- Front of a heated kettle's casing; it also carries the applicator arm.
- Datum: middle of the lower edge, outer face. The casing is 840 mm wide; the lid lies at 571 mm.
- Arm bracket: 100 mm square tube centred at 270 mm, with a gusset reaching 190 mm below it. Arm and head weigh 20 kg, at most 1.2 m ahead.
- Two 40 mm pipe stubs slant outward at 12°. They cross the face 82 mm off the middle, at height 70 (near side) and 120 (far side), and end 60 mm ahead, 95 mm off the middle.
- A 22 mm drain, same slant, crosses 82 mm to the far side at height 32 and ends 6 mm ahead.
- A manifold 70 mm wide and 50 high, centred at 520, is lowered in from above.
- The wall goes on from the front, after the stubs. Two a year.

The arm decides the thickness. Its 20 kg at 1.2 m give about 235 N m, which bracket and gusset pass on as a push and pull of 0.81 kN, 290 mm apart, over narrow edges. Thin casing sheet would dent there, so the wall is an 8 mm laser-cut plate of S235, 840 × 571 mm, welded to the casing's edges.

The openings follow from the assembly. The stubs slant, and the wall moves straight back over them, so round holes of their size would jam. Each gets a slot 48 mm high whose end centres lie 80 and 95 mm from the middle, which leaves 3 to 4 mm all along the way. The drain barely passes the face, so a 30 mm round hole is enough for it.

The manifold comes down from above with its pipe. Its opening is therefore a notch, open at the top edge and 74 mm wide, with 4 mm left under the manifold.

The model, in CadQuery:

```python
"""Front wall. The origin is in the middle of the lower edge, on the inner face; the outer face is z = 8. x points to the far side, y up."""

import math
import cadquery as cq

PLATE_T = 12
TUBE = 80
FRAME_Z = 424
FRAME_TOP = FRAME_Z + TUBE / 2
KETTLE_X = 510
CASING_X = (100, 895)
CASING_W = 840
FRONT_T = 8
CASING_U = (CASING_X[0] - KETTLE_X, CASING_X[1] - KETTLE_X)
SKID = (50, 80)
SKID_Z = FRAME_TOP + PLATE_T
FLOOR_Z, WALL_T = SKID_Z + SKID[1], 4
CASING_Z, LID_Z = FLOOR_Z + WALL_T, 1135
RIM_Z = LID_Z - WALL_T
POT_D = 630
DRAW_ANGLE, DRAW_D, DRAW_R = -12, 40, (POT_D / 2 - 8, 455)  # the pipe stubs' slant, diameter, and both ends from the kettle's axis
OIL_STUB_D = 22
OIL_STUB_Z = 592
CHARGE_PROBE_Z = 680
SUCTION_Z = 630
FEED_Z = 1080
POT_STUBS = ((DRAW_ANGLE, SUCTION_Z), (-DRAW_ANGLE, CHARGE_PROBE_Z))  # angle, and height above the ground, of the near and the far stub
MANIFOLD = (70, 50, 64)

aside = CASING_U[1] * math.tan(math.radians(DRAW_ANGLE))
wall = cq.Workplane("XY").box(CASING_W, RIM_Z - CASING_Z, FRONT_T, centered=(True, False, False))

notch_y = FEED_Z - MANIFOLD[1] / 2 - 4 - CASING_Z
notch = (
    cq.Workplane("XY", origin=(0, notch_y, 0))
    .box(MANIFOLD[0] + 4, RIM_Z - notch_y, FRONT_T, centered=(True, False, False))
    .edges("|Z")
    .fillet(4)
)
wall = wall.cut(notch)  # the manifold drops in

for angle, z in POT_STUBS:  # the wall goes on over the slanting stubs
    a, b = (r * math.sin(math.radians(angle)) for r in (CASING_U[1], DRAW_R[1]))
    wall = wall.cut(
        cq.Workplane("XY")
        .center((a + b) / 2, z - CASING_Z)
        .slot2D(abs(b - a) + DRAW_D + 8, DRAW_D + 8)
        .extrude(FRONT_T)
    )

wall = wall.cut(
    cq.Workplane("XY")
    .center(-aside, OIL_STUB_Z - CASING_Z)
    .circle((OIL_STUB_D + 8) / 2)
    .extrude(FRONT_T)
)

result = wall
```
